Eighteen needle valves stand 22.5 mm apart on a dispensing head, and each needs a housing, so 2,160 a year. With heights from the outlet tip's end, a nozzle enters from below with an 11 mm pilot that ends at 29.5 and carries a sealing ring at 27.2, its flange seating at 24 and its M10 x 1 thread ending at 35.5. A cap with an M16 x 1 thread closes the top, seating at 87 and reaching down to 80. Between them slides a needle, 4 mm with a sealing ring at 49 and 4.5 mm with another at 57.5, under a 14 mm piston standing at 68.5 to 73.5, with its own ring at 71. Needle and piston rise 1 mm. Paste at up to 0.6 MPa enters round the needle below 46, and air at 0.4 to 0.6 MPa under the piston, both through M5 fittings at the back. Paste that passes a ring must show outside before it reaches the air side. The valve is often stripped and cleaned with solvent.

The needle must meet its seat squarely, so the bores have to share one axis. I turn the body from 303 stainless, which cuts freely and stands solvents, and passivate it. Guide, stem bore and piston bore are cut in one chucking, held on an outside turned together with the nozzle's pilot.

Up to 53 mm the body is 16 mm round. A 20.5 mm collar above gives the air port its depth of thread and still leaves 2 mm to the next valve. Flats 17 mm apart on the collar take a spanner and seat the air fitting; a small flat at 43 mm seats the paste fitting.

A 1.5 mm weep hole at 54.2 lies between the needle's two rings through the whole stroke. Another, at 77.5, vents the space over the piston. Lead-ins of about 18 degrees at the pilot and the piston bore keep the nozzle's and the piston's rings from being cut as they go in. The needle's two rings need them too: with only drill-point cones of 59 degrees a side at 52 and 60, a 1 mm ring, squeezed by 0.11 mm, would be pushed over a bare corner each time the valve is stripped. So both bores have the same 18 degrees: from 4.5 down to 4 mm between 52 and 51.25, and from 4.9 down to 4.5 mm between 59.5 and 58.9. The drill's point remains only above 59.5, where it is wider than the upper ring's 4.72 mm. The lead-ins end 1.25 and 0.4 mm above the middles of the risen rings, clear of where these seal.

The model, in build123d:

```python
"""Valve body."""

import math
from build123d import *

UP = (0, 0, 1)
DOWN = (0, 0, -1)
FRONT = (0, -1, 0)
SIDES = (-1, 1)
CUT = Mode.SUBTRACT
EDGE, LEAD_IN = 0.4, 0.5  # chamfers on turned pieces, and on seats
VALVE_D, BODY_Z, COLLAR_D, COLLAR_Z, COLLAR_FLATS, NECK_D = 16, (24, 87), 20.5, (53, 72), 17, 18
PASTE_PORT, PASTE_FLAT, AIR_PORT = (7, 43), 15, (COLLAR_FLATS / 2, 63.5)  # M5 ports, y and z
WEEP_Z, VENT_Z, VENT_D = 54.2, 77.5, 1.5  # between the paste ring and the air ring, and over the piston
PISTON_D = 14
PISTON_Z = (68.5, 73.5)
CAP_THREAD = 16
NEEDLE_D = 4
STEM_D = 4.5
NOZZLE_PILOT = 11
NOZZLE_THREAD = 10


def at(point, up=UP, along=None):
    """A place whose z points up, and whose x points along."""
    return Location(Plane(point, x_dir=along, z_dir=up))


def block(x0, x1, y0, y1, z0, z1, mode=Mode.ADD):
    with Locations(((x0 + x1) / 2, (y0 + y1) / 2, (z0 + z1) / 2)):
        Box(abs(x1 - x0), abs(y1 - y0), abs(z1 - z0), mode=mode)


def pins(points, way, d, length, mode=Mode.ADD):
    with Locations(*[at(p, way) for p in points]):
        Cylinder(d / 2, length, align=(Align.CENTER, Align.CENTER, Align.MIN), mode=mode)


def holes(points, way, d, depth):
    pins(points, way, d, depth, CUT)


def lead_in(point, way, d, size=LEAD_IN, slope=1):
    with Locations(at(point, way)):
        Cone(d / 2 + size, d / 2, size * slope, align=(Align.CENTER, Align.CENTER, Align.MIN), mode=CUT)


def turned(profile, mode=Mode.ADD):
    """A profile of (radius, z) revolved about z."""
    with BuildSketch(Plane.XZ) as section:
        Polygon(*profile, align=None)
    revolve(section.sketch, Axis.Z, mode=mode)


POINT = 1 / math.tan(math.radians(59))  # a drill point's depth for each mm of radius
RING_LEAD = 3  # a ring's lead-in is so many times as long as it is wide: 18 degrees
NEEDLE_LEADS = (0.25, 0.36)  # widths of the lead-ins for the needle's two rings, which end above the risen rings' seals
BODY_BORE = [(NOZZLE_PILOT, 30), (NOZZLE_THREAD, 37), (NOZZLE_THREAD - 1, 38.5), (6, 46), (NEEDLE_D, 52), (STEM_D, 60), (6.5, PISTON_Z[0] - 1), (PISTON_D, 76.5), (CAP_THREAD - 1, 78.5), (CAP_THREAD, BODY_Z[1])]
BODY_LOWER = [(VALVE_D / 2 - EDGE, BODY_Z[0]), (VALVE_D / 2, BODY_Z[0] + EDGE), (VALVE_D / 2, COLLAR_Z[0]), (COLLAR_D / 2 - EDGE, COLLAR_Z[0]), (COLLAR_D / 2, COLLAR_Z[0] + EDGE)]
BODY_UPPER = [(NECK_D / 2 - EDGE, BODY_Z[1]), (NECK_D / 2, BODY_Z[1] - EDGE), (NECK_D / 2, COLLAR_Z[1]), (COLLAR_D / 2 - EDGE, COLLAR_Z[1]), (COLLAR_D / 2, COLLAR_Z[1] - EDGE)]
FLATS_Z = (COLLAR_Z[0], COLLAR_Z[1] + 0.5)
BODY_VENTS = [(COLLAR_FLATS / 2, WEEP_Z), (NECK_D / 2, VENT_Z)]

r, starts = COLLAR_D / 2, [BODY_Z[0]] + [z for _, z in BODY_BORE]
bore = [(d / 2, z) for (d, end), start in zip(BODY_BORE, starts) for z in (start, end)]
with BuildPart() as body:
    turned(bore + BODY_UPPER + BODY_LOWER[::-1])
    lead_in((0, 0, BODY_Z[0]), UP, NOZZLE_PILOT, slope=RING_LEAD)
    lead_in((0, 0, BODY_BORE[7][1]), DOWN, PISTON_D, slope=RING_LEAD)
    lead_in((0, 0, BODY_BORE[5][1]), DOWN, STEM_D, (BODY_BORE[6][0] - STEM_D) / 2, POINT)  # left by the air room's drill
    for (d, z), width in zip(BODY_BORE[4:6], NEEDLE_LEADS):
        lead_in((0, 0, z), DOWN, d, width, RING_LEAD)
    for s in SIDES:
        block(-r, r, s * COLLAR_FLATS / 2, s * r, *FLATS_Z, CUT)
    block(-r, r, PASTE_PORT[0], r, PASTE_PORT[1] - PASTE_FLAT / 2, PASTE_PORT[1] + PASTE_FLAT / 2, CUT)
    for (y, z), d in zip([PASTE_PORT, AIR_PORT, *BODY_VENTS], (5, 5, VENT_D, VENT_D)):
        holes([(0, y, z)], FRONT, d, y)

result = body.part
```
